A portable ball launcher is tipped back and rolled to the court on two wheels. Design the axle they run on.

- Datum: the machine's middle plane. The frame's two side walls are 2 mm thick, with outer faces at 92 mm on each side and holes of 8.25 mm.
- Bought wheels: 100 mm across, bore 8.2 mm, hub 40 mm long. A 1.6 mm washer goes on each side of every hub.
- The wheels turn freely on the axle and must stay on when the machine is dragged sideways.
- Load: 22 kg with a full store of balls, all on the two wheels, and three times that over a kerb.
- Nothing may reach beyond 145 mm from the middle.
- A dealer must be able to change a wheel with hand tools.
- Wet grit and road dirt reach it. 4,000 are needed each year.

Each wheel's middle lies at 114 mm, 23 mm outside the middle of the frame's wall. At rest it carries 108 N, which bends an 8 mm bar by 2.5 N m, or 49 MPa. A kerb triples that to about 150 MPa, well within drawn steel.

So a plain 8 mm bright bar will do, with no turning where the wheels run. It is free-cutting steel, because the ends are turned, and zinc plated against the wet.

Snap clips hold the wheels and come off with a hand tool. Each sits in a groove 6 mm in diameter and 0.75 mm wide, starting at 136 mm. Between wall and clip, the hub and two washers take up 43.2 of 44 mm, which leaves 0.8 mm of play. The grooves lie outside the wheels, where the bar isn't bent.

The axle is 278.8 mm long, so it ends at 139.4 mm on each side, with 0.5 mm chamfers for assembly.

CAD program (CadQuery, mm):

```python
"""Axle."""

import cadquery as cq

REAR_HALF = 92
AXLE_D = 8
ROLL_HUB = 40
CLIP_GROOVE = 6
CLIP_T = 0.7
ROLL_X = REAR_HALF + 2 + ROLL_HUB / 2
CLIP_X = ROLL_X + ROLL_HUB / 2 + 2
AXLE_HALF = CLIP_X + 3.4

# grooves for DIN 6799 clips
grooves = (
    cq.Workplane("XZ")
    .pushPoints([(AXLE_D / 2, s * (CLIP_X + (CLIP_T + 0.05) / 2)) for s in (-1, 1)])
    .rect(AXLE_D - CLIP_GROOVE, CLIP_T + 0.05)
    .revolve(360, (0, 0, 0), (0, 1, 0))
)

axle = (
    cq.Workplane("XY")
    .cylinder(2 * AXLE_HALF, AXLE_D / 2)
    .edges("%CIRCLE")
    .chamfer(0.5)
    .cut(grooves)
)

result = axle
```
